Beginners fly this 129 g toy quadcopter into walls, and a guard on each arm must keep the wall out of a propeller of 67.5 mm radius even when pushed with 3 N. From the rotor axis and the top face of the arm's head (z = 0), the blades sweep no lower than z = 13 near the hub and run between about z = 20 and 24 at the tips; the hub is 6.6 in diameter and begins at z = 1. The head offers two 4.2 mm recesses, 1.4 deep, at 7.6 from the axis and ±72° from the outward direction, each with a pilot for a 1.7 x 7 screw; neighbouring rotors stand 160 away, nothing may reach beyond 100 from the axis, every gram shortens the flight, and 400,000 are needed a year.

Mass and protection compete, so the rail covers only the outward 138° of the disc. It runs at 80 mm radius, level with the blade tips and 10.9 mm clear of them, as an oval of 3.3 x 4.4 mm.

Three spokes carry it. They stay low under the blades, and climb to the rail only in the last part of their length. They are 3 mm wide and taper from 4.4 to 3.4 mm deep, since bending is greatest at the root. A curved collar joins them round the hub. Two 4 mm pegs sit in the head's recesses and share shocks from the side with the screws, which are sunk in wells.

Polypropylene bends and recovers. The guard is injection moulded, with a parting along the middle of spokes and rail. I estimate that a spoke touches the blades at 3.3 N, so the 3 N push needs a test.

CAD program (CadQuery, mm):

```python
"""Guard. The rotor's axis is z, and x runs outward along the arm. Heights count from the floor: the top face of the arm's head, the brief's z = 0, lies at z = 81 here."""

import math
import cadquery as cq

SEAM = 75  # where the shells meet, above the floor
DRAFT = 1
HEAD_RISE = 6
CLEAR_R = 0.95
WELL_R = 1.8
GUARD_R, GUARD_SPAN, GUARD_CORNER = 80, 69, 4.5
GUARD_RISE = [(0, 83.4), (11, 83.4), (17, 83.9), (57, 88.3), (62, 89.5), (67, 92.8), (GUARD_R, 103.2), (95, 115.2)]
RAIL_W, RAIL_H, SPOKE_W, SPOKE_H, SPOKE_ROOT_H = 3.3, 4.4, 3, 3.4, 4.4
GUARD_Z, GUARD_TOP, COLLAR_IN, COLLAR_OUT = SEAM + HEAD_RISE + 0.1, 86.2, 6, 9
GUARD_BOSS_CIRCLE, GUARD_BOSS_ANGLE = 7.6, 72
GUARD_BOSSES = [(GUARD_BOSS_CIRCLE * math.cos(math.radians(GUARD_BOSS_ANGLE)), s * GUARD_BOSS_CIRCLE * math.sin(math.radians(GUARD_BOSS_ANGLE))) for s in (1, -1)]
GUARD_BOSS_R = 2.7
GUARD_PEG_R, GUARD_PEG_Z, GUARD_SCREW_Z = 2, 79.6, 83.2


def slope(degrees):
    return math.tan(math.radians(degrees))


def polar(radius, angle):
    """The plan point at a radius and an angle, as a complex number."""
    return complex(radius * math.cos(angle), radius * math.sin(angle))


def smooth(rows, x, level=False):
    """The value at x on a curve through rows (x, value) that never overshoots them."""
    x = min(max(x, rows[0][0]), rows[-1][0])
    rates = [(b[1] - a[1]) / (b[0] - a[0]) for a, b in zip(rows, rows[1:])]
    slopes = [0 if level else rates[0], *(2 * p * q / (p + q) if p * q > 0 else 0 for p, q in zip(rates, rates[1:])), rates[-1]]
    k = min(sum(row[0] <= x for row in rows), len(rows) - 1) - 1
    (x0, a), (x1, b) = rows[k], rows[k + 1]
    t = (x - x0) / (x1 - x0)
    return a + (b - a) * t * t * (3 - 2 * t) + (x1 - x0) * t * (1 - t) * ((1 - t) * slopes[k] - t * slopes[k + 1])


def pin(radius, start, end, draft=0.5):
    """A round pin along z that has its radius at its end, and widens toward its start."""
    height = abs(end - start)
    root = radius + height * slope(draft)
    origin, direction = cq.Vector(0, 0, start), cq.Vector(0, 0, end - start)
    solid = cq.Solid.makeCone(root, radius, height, origin, direction) if draft else cq.Solid.makeCylinder(radius, height, origin, direction)
    return cq.Workplane(obj=solid)


def oval(point, count=8):
    """A closed smooth section through point(cos, sin) all round, beginning at its top."""
    turns = [math.tau * k / count for k in range(count)]
    points = [cq.Vector(*point(math.sin(t), math.cos(t))) for t in turns]
    return cq.Wire.assembleEdges([cq.Edge.makeSpline(points, periodic=True, parameters=list(range(count + 1)))])


def guard_bar(stations):
    """A bar through (plan point, plan direction, width, height) that follows the guard's rise."""
    sections = []
    for at, way, width, height in stations:
        def point(c, s):
            spot = at + way * 1j * c * width / 2
            return spot.real, spot.imag, smooth(GUARD_RISE, abs(spot)) + s * height / 2
        sections.append(oval(point))
    return cq.Workplane(obj=cq.Solid.makeLoft(sections))


way = polar(1, math.radians(GUARD_SPAN))
turn = math.asin(GUARD_CORNER / (GUARD_R - GUARD_CORNER))
corner_angle = math.radians(GUARD_SPAN) - turn
corner = polar(GUARD_R - GUARD_CORNER, corner_angle)
straight = (GUARD_R - GUARD_CORNER) * math.cos(turn)
spoke_radii = [GUARD_BOSS_CIRCLE + 0.5, 12, 17, 24, 32, 40, 48, 54, 58, 61, 64, 67, 70]
size = lambda r: (smooth([(62, SPOKE_W), (straight, RAIL_W)], r), smooth([(GUARD_BOSS_CIRCLE, SPOKE_ROOT_H), (58, SPOKE_H), (straight, RAIL_H)], r))
half = [(way * r, way, *size(r)) for r in (*spoke_radii, 72.5)]
for k in range(6):
    heading = way * polar(1, -(math.pi / 2 + turn) * k / 5)
    half.append((corner + heading * 1j * GUARD_CORNER, heading, RAIL_W, RAIL_H))
for share in (0.97, 0.93, 0.87, 0.79, 0.69, 0.58, 0.46, 0.33, 0.2, 0.07):
    outward = polar(1, corner_angle * share)
    half.append((outward * GUARD_R, outward * -1j, RAIL_W, RAIL_H))
loop = [*half, *((at.conjugate(), -heading.conjugate(), w, h) for at, heading, w, h in half[::-1])]
flare = [(72.5, 3.5), (74.5, 4.7), (76.2, 6.6), (77.6, 9), (GUARD_R - 0.6, 12.5)]
middle = [(r, 1, SPOKE_W, size(min(r, 64))[1]) for r in spoke_radii] + [(r, 1, w, SPOKE_H + 0.3) for r, w in flare]
parting = GUARD_RISE[0][1]

top = GUARD_TOP - 0.3
section = (
    cq.Sketch()
    .polygon([
        (COLLAR_IN + 0.05, GUARD_Z),
        (COLLAR_OUT - 0.05, GUARD_Z),
        (COLLAR_OUT, parting),
        (COLLAR_OUT - 0.05, top),
        (COLLAR_IN + 0.05, top),
        (COLLAR_IN, parting),
        (COLLAR_IN + 0.05, GUARD_Z),
    ])
    .vertices(">Y")
    .fillet(0.8)
)
guard = (
    cq.Workplane("XZ")
    .placeSketch(section)
    .revolve(2 * GUARD_BOSS_ANGLE, (0, 0, 0), (0, 1, 0))
    .rotate((0, 0, 0), (0, 0, 1), -GUARD_BOSS_ANGLE)
)

foot = GUARD_Z - 0.05
foot_r = GUARD_BOSS_R + (GUARD_TOP - 2 * parting + foot) * slope(DRAFT)
boss = (
    pin(GUARD_BOSS_R, parting, GUARD_TOP, DRAFT)
    .union(pin(foot_r, parting, foot, DRAFT))
    .faces(">Z")
    .edges()
    .fillet(0.4)
    .union(pin(GUARD_PEG_R, GUARD_Z, GUARD_PEG_Z, 0))
)
for x, y in GUARD_BOSSES:
    guard = guard.union(boss.translate((x, y, 0)))

guard = guard.union(guard_bar(loop)).union(guard_bar(middle))

for x, y in GUARD_BOSSES:
    guard = guard.cut(pin(WELL_R, GUARD_TOP + 1, GUARD_SCREW_Z).translate((x, y, 0)))
    guard = guard.cut(pin(CLEAR_R, GUARD_TOP, SEAM, 0).translate((x, y, 0)))

result = guard
```
